Two lamps ride on top of a round camera housing and must keep their aim when the vehicle bumps into rock. Design what holds them.

Datum is the housing's axis. The housing is 114.3 mm across and has two M4 threads, 7.5 mm deep, pointing outward at 11 degrees either side of straight up, both in one plane across the axis. The lamps' axes are parallel to it, 76 mm above and 46.5 mm to either side. Each lamp weighs about 0.35 kg and has a 40 mm shank, straight for 40 mm behind its 60 mm rim. It should be possible to turn and lock each lamp separately.

The whole head tilts between two plates 156 mm apart. Fresh water, 300 m, knocks of 3 g. One is needed.

One milled block of 6061, anodised, joins both lamps to the housing. A bent sheet bracket would hold each shank on a thin edge; a 28 mm thick block grips it over a length that keeps its aim, and fits within the 40 mm of straight shank.

It is 150 mm wide, 3 mm clear of the plate on each side. Underneath, a 57.15 mm radius sits on the housing, and the block reaches down to 34 mm above the axis, so it straddles the tube and cannot rock.

The lamp bores are 40.1 mm, with 12 mm of metal left between bore and housing. From the top, an M5 thread runs into each bore for a locking screw.

Two M4 x 45 screws follow the housing's radial threads. Their heads sit in 8 mm counterbores, 96 mm from the axis, and about 6 mm of thread engages.

CAD program (CadQuery, mm):

```python
"""Lamp block.

The housing's axis is z, which runs ahead from the block's rear face, and y points up from it.
LAMP_Z, BLOCK_TOP and BLOCK_LOW are heights along y.
"""

from math import cos, radians, sin
import cadquery as cq

CLEAR = {2.5: 2.9, 3: 3.4, 4: 4.5, 5: 5.5, 6: 6.6, 8: 9, 10: 11, 16: 16.5, 20: 20.5}
PIPE_D = 114.3
BLOCK_W = 150
BLOCK_T = 28
BLOCK_TOP = 104
BLOCK_LOW = 34
BLOCK_R = 8
BLOCK_SCREW_ANGLE = 11
BLOCK_SCREW_SEAT = 96
BLOCK_SCREW_L = 45
LAMP_X = 46.5
LAMP_Z = 76
LAMP_BODY = 40
SIDES = (-1, 1)


def polar(r, angle):
    return r * cos(radians(angle)), r * sin(radians(angle))


def block_screws():
    """The seats of the screws that hold the lamp block on the housing, pointing outward."""
    return [
        cq.Plane(
            origin=(*polar(BLOCK_SCREW_SEAT, 90 + s * BLOCK_SCREW_ANGLE), BLOCK_T / 2),
            xDir=(0, 0, 1),
            normal=(*polar(1, 90 + s * BLOCK_SCREW_ANGLE), 0),
        )
        for s in SIDES
    ]


bores = (
    cq.Workplane("XY")
    .circle(PIPE_D / 2)
    .pushPoints([(s * LAMP_X, LAMP_Z) for s in SIDES])
    .circle(LAMP_BODY / 2 + 0.05)
    .extrude(BLOCK_T)
)
lamp_screws = (
    cq.Workplane("XZ", origin=(0, BLOCK_TOP, BLOCK_T / 2))
    .pushPoints([(s * LAMP_X, 0) for s in SIDES])
    .circle(5 / 2)
    .extrude(BLOCK_TOP - LAMP_Z)
)

block = (
    cq.Workplane("XY", origin=(0, BLOCK_LOW, 0))
    .box(BLOCK_W, BLOCK_TOP - BLOCK_LOW, BLOCK_T, centered=(True, False, False))
    .edges("|Z")
    .fillet(BLOCK_R)
    .cut(bores)
    .cut(lamp_screws)
)
for seat in block_screws():
    block = block.cut(cq.Workplane(seat).circle(CLEAR[4] / 2).extrude(-BLOCK_SCREW_L))
    block = block.cut(cq.Workplane(seat).circle(4).extrude(BLOCK_TOP))

result = block
```
